This sealed box under a crawler's lifting platform holds an 86 × 69 mm board, a 22 × 70 mm lift motor, a 16 × 44 mm roll motor and a slip ring, and bears the camera head, which can put 46 N m on its front. Forward and up from the platform's rear pivot, it reaches from a guide at 196 to the head's collar at 347 (M4 screws at height 19.5, 33 mm each side), under a lid at height 30 and between side plates 45 mm each side; the lead screw enters at height 8 in a 10 × 26 × 8 mm bearing, the slip ring's axis is at -32, and the roll motor's at -8.9, 12 mm aside. Folded, it drops between lift arms and gear cases 70 mm apart, with a deck at height -45 behind 214; it must stay dry at 10 m, and 100 are made a year. Under its front, a bracket holds the collar's foot; it sits at 343 on a middle M4 screw and two 3 mm dowels, 16 mm each side. The rear also takes an M12 lead socket, an M6 gland for the limit switches' leads and two M5 fittings, through which the box shares the hull's air fill of 0.83 bar; the front takes an M8 socket for a lamp ring.

Bearing seats, motor faces and seal faces must agree, so I mill the box from one block of 6061, on six sides. Any joint would be another seal.

The body is 66 mm wide, 2 mm clear of arms and gear cases on each side. Only above height 10.5 does it widen to 90 mm, to meet the side plates. Its rear 25 mm end at height -28, above the deck; the rest goes down to -65.

The side walls are 4 mm. With 0.1 MPa on a 114 × 91 mm panel, 0.4 × 0.1 × (91/4)² gives 21 MPa. The front is 8 mm, for the slip ring's and roll motor's seats. Behind the lead screw's bearing a 4 mm wall carries the lift motor. The board lies on a ledge just under the lid, inside the seal groove, so it lifts out first. Shallow recesses near the front take rubbing plates.

CAD program (build123d, mm):

```python
"""Carrier."""

import math
from functools import cache
from build123d import *

RIGHT, LEFT = -1, 1
SIDES = {RIGHT: "right", LEFT: "left"}
PITCH = {2: 0.4, 2.5: 0.45, 3: 0.5, 4: 0.7, 5: 0.8, 6: 1.0, 8: 1.25}  # ISO metric coarse
CLEAR = {2: 2.4, 2.5: 2.9, 3: 3.4, 4: 4.5, 5: 5.5, 6: 6.6, 8: 9.0}  # ISO 273 medium
GROOVE_W = 2.6
GROOVE_D = 1.5
GROOVE_OUT = 2.7
SLIP_HOLE = {3: 3.02, 4: 4.02, 8: 8.05}  # a bought pin stands tight in one piece; the piece that comes off it has these holes
RAIL_Y = 45
SCREW_H = 8
WING = (10.5, 30)
PLATE_SCREWS = [(u, w) for u in (151, 340) for w in (15, 24)]
BOX, BOX_Y, BOX_STEP, BOX_LOW = (196, 347), 33, (221, -28), -65
ROOM, ROOM_Y, ROOM_FLOOR, ROOM_R = (225, 339), 29, -61, 8.5  # sealed room of the carrier
LEDGE = (232, 320)
LEDGE_Y = 35
LEDGE_H = 21
HEAD_HOLES = [(j * 37, k * 31.5) for j in (1, -1) for k in (1, -1)]
TOP_SCREWS = [(u, k * 41.4) for u in (172, 212, 268, 324) for k in (1, -1)]
SWITCH_GLAND_AT = (27, 0)
LEAD_AT = (-25, 2)
AIR_AT = [(-25, -14), (25, -14)]
RUB_SCREWS = [(342, -37), (342, -55)]
RUB_Y = 31
EYE = -32
COLLAR_SCREWS = [(33, 19.5), (-33, 19.5)]
COLLAR_DOWELS = [(-20, -58), (20, -58)]
BRACKET_SCREW = (343, 0)
BRACKET_DOWELS = [(343, -16), (343, 16)]
RING_SOCKET_AT = (0, 21)
SLIP_SEAT = 4.5
INDEX_AT = (0, EYE - 15.5)
BREATHER_AT = (-14, EYE + 8)
FINE_MODULE = 1
PINION_TEETH = 18
WHEEL_GEAR_TEETH = 34
PINION_STEP = FINE_MODULE * (PINION_TEETH + WHEEL_GEAR_TEETH) / 2
ROLL_PINION = (12, EYE + math.sqrt(PINION_STEP**2 - 12**2))


def polar(r, angle, at=(0, 0)):
    return (at[0] + r * math.cos(math.radians(angle)), at[1] + r * math.sin(math.radians(angle)))


CUT = Mode.SUBTRACT


def facing(origin, normal, x=None):
    """A place whose z is the normal."""
    return Location(Plane(origin, x_dir=x or ((0, 1, 0) if abs(Vector(normal).normalized().X) > 0.99 else (1, 0, 0) if abs(normal[0]) < 1e-9 else None), z_dir=normal))


def side(s, x, y, z, turn=0):
    """A place on side s, y from the middle, whose z points outward; turn is anticlockwise as seen from the right."""
    return facing((x, s * y, z), (0, s, 0)) * Rot(0, 0, -s * turn)


def outline(*corners):
    """A sketch through corners (x, y) or (x, y, radius)."""
    with BuildSketch() as sketch:
        with BuildLine():
            Polyline(*[c[:2] for c in corners], close=True)
        make_face()
        for x, y, r in (c for c in corners if len(c) == 3):
            fillet(sketch.vertices().sort_by_distance((x, y, 0))[0], r)
    return sketch.sketch


def oblong(x0, x1, y0, y1, r=0):
    return outline(*[(x, y, r) if r else (x, y) for x, y in ((x0, y0), (x1, y0), (x1, y1), (x0, y1))])


def pad(sketch, z0, z1, on=Location(), mode=Mode.ADD):
    extrude(on * Pos(0, 0, z0) * sketch, z1 - z0, dir=Plane(on).z_dir, mode=mode)


def pocket(sketch, z0, z1, on=Location()):
    pad(sketch, z0, z1, on, CUT)


def block(x0, x1, y0, y1, z0, z1, mode=Mode.ADD):
    with Locations(((x0 + x1) / 2, (y0 + y1) / 2, (z0 + z1) / 2)):
        Box(abs(x1 - x0), abs(y1 - y0), abs(z1 - z0), mode=mode)


def rod(d, z0, z1, mode=Mode.ADD):
    with Locations((0, 0, (z0 + z1) / 2)):
        Cylinder(d / 2, abs(z1 - z0), mode=mode)


def holes(places, d, depth, counterbore=None, countersink=None):
    """Holes that go in along -z of each place."""
    with Locations(*places):
        rod(d, 0, -depth, CUT)
        if counterbore:
            rod(counterbore[0], 0, -counterbore[1], CUT)
        if countersink:
            Cone(0, countersink / 2, countersink / 2, align=(Align.CENTER, Align.CENTER, Align.MAX), mode=CUT)


def tapped(places, d, depth):
    """Blind threads, drilled three pitches deeper."""
    holes(places, round(d - PITCH[d], 2), depth + 3 * PITCH[d], counterbore=(d, depth))


def lead_in(places, d):
    """The chamfer on the mouth of a seat."""
    with Locations(*places):
        Cone(d / 2 - 0.1, d / 2 + 0.5, 0.6, align=(Align.CENTER, Align.CENTER, Align.MAX), mode=CUT)


def seats(places, d, depth, through=None):
    """H7 seats with a lead-in; `through` is the diameter and depth of the hole behind the shoulder."""
    holes(places, *(through or (d, depth)), counterbore=through and (d, depth))
    lead_in(places, d)


def on_top(points, z):
    return [Pos(x, y, z) for x, y in points]


def beneath(points, z):
    return [facing((x, y, z), (0, 0, -1)) for x, y in points]


def groove(path, z, on=Location(), width=GROOVE_W, depth=GROOVE_D):
    """The groove of a face seal whose middle line is path(0)."""
    pocket(path(width / 2) - path(-width / 2), z - depth, z, on)


def round_room(x, y, r, more):
    return oblong(x[0] - more, x[1] + more, -y - more, y + more, r + more)


def carrier_seal(more=0):
    return round_room(ROOM, LEDGE_Y, 4, GROOVE_OUT + more)


ACROSS = side(RIGHT, 0, 0, 0)  # sketches in the side view: x forward, y up
SLIP_SCREWS = [(k * 9, EYE) for k in (1, -1)]
LIFT_MOTOR_SCREWS = [polar(8.5, a, (0, SCREW_H)) for a in (90, 210, 330)]
SMALL_MOTOR_SCREWS = [(5.5, 0), (-5.5, 0)]


def front(points, u):
    return [facing((u, y, w), (1, 0, 0)) for y, w in points]


def rear(points, u):
    return [facing((u, y, w), (-1, 0, 0)) for y, w in points]


@cache
def make_carrier():
    """The sealed box under the platform: lift motor, roll motor, slip ring and head board."""
    with BuildPart() as part:
        pad(outline((BOX[0], BOX_STEP[1]), BOX_STEP, (BOX_STEP[0], BOX_LOW, 2), (BOX[1], BOX_LOW), (BOX[1], WING[0]), (BOX[0], WING[0])), -BOX_Y, BOX_Y, ACROSS)
        block(*BOX, -RAIL_Y, RAIL_Y, *WING)
        pocket(round_room(ROOM, ROOM_Y, ROOM_R, 0), ROOM_FLOOR, WING[1])
        pocket(oblong(*LEDGE, -LEDGE_Y, LEDGE_Y, 4.5), LEDGE_H, WING[1])
        groove(carrier_seal, WING[1])
        for s in SIDES:
            pocket(oblong(BOX[1] - 12, BOX[1] + 10, *sorted((-s * BOX_STEP[1], -s * (BOX_LOW - 10))), 3), RUB_Y, BOX_Y, side(s, 0, 0, 0))
        tapped([side(s, u, RUB_Y, w) for s in SIDES for u, w in RUB_SCREWS], 3, 6)
        tapped(on_top(TOP_SCREWS[2:], WING[1]), 2.5, 7)
        tapped(on_top([(sum(LEDGE) / 2 + x, y) for x, y in HEAD_HOLES], LEDGE_H), 2.5, 5.5)
        tapped([side(s, u, RAIL_Y, w) for s in SIDES for u, w in PLATE_SCREWS[2:]], 4, 7.3)
        seats(rear([(0, SCREW_H)], BOX[0]), 26, 15, (22.5, ROOM[0] - BOX[0] - 4))  # lip seal and 6000 bearing
        holes(rear([(0, SCREW_H)], BOX[0]), 10, ROOM[0] - BOX[0])
        holes(rear(LIFT_MOTOR_SCREWS, ROOM[0] - 4), CLEAR[2.5], 4)
        holes(rear([LEAD_AT], BOX[0]), 11, 13, counterbore=(12, 9))  # M12x1
        holes(rear([LEAD_AT], BOX[0]), 7, ROOM[0] - BOX[0] + ROOM_R)
        holes(rear([SWITCH_GLAND_AT], BOX[0]), 5, ROOM[0] - BOX[0] + ROOM_R, counterbore=(6, 7))  # M6
        holes(rear(AIR_AT, BOX[0]), 4.2, ROOM[0] - BOX[0] + ROOM_R, counterbore=(5, 7))  # M5
        holes(front([(0, EYE)], BOX[1]), 13.5, BOX[1] - ROOM[1], counterbore=(25, SLIP_SEAT))  # the slip ring floats here
        holes(front([INDEX_AT], BOX[1]), 4.1, BOX[1] - ROOM[1])
        holes(front([BREATHER_AT], BOX[1]), 3.4, BOX[1] - ROOM[1])
        holes(front([RING_SOCKET_AT], BOX[1]), 8, BOX[1] - ROOM[1])  # M8x1
        holes(front(SLIP_SCREWS, BOX[1] - SLIP_SEAT), 2, BOX[1] - ROOM[1] - SLIP_SEAT)  # M2
        holes(front([ROLL_PINION], BOX[1]), 7, BOX[1] - ROOM[1], counterbore=(16, 3.5))
        holes(front([(ROLL_PINION[0] + x, ROLL_PINION[1] + y) for x, y in SMALL_MOTOR_SCREWS], BOX[1] - 3.5), CLEAR[2], 4.5)
        tapped(front(COLLAR_SCREWS, BOX[1]), 4, 10)
        holes(front(COLLAR_DOWELS, BOX[1]), SLIP_HOLE[3], 4.5)
        holes(beneath(BRACKET_DOWELS, BOX_LOW), 3, 4.5)
        tapped(beneath([BRACKET_SCREW], BOX_LOW), 4, 8)
    return part.part


result = make_carrier()
```
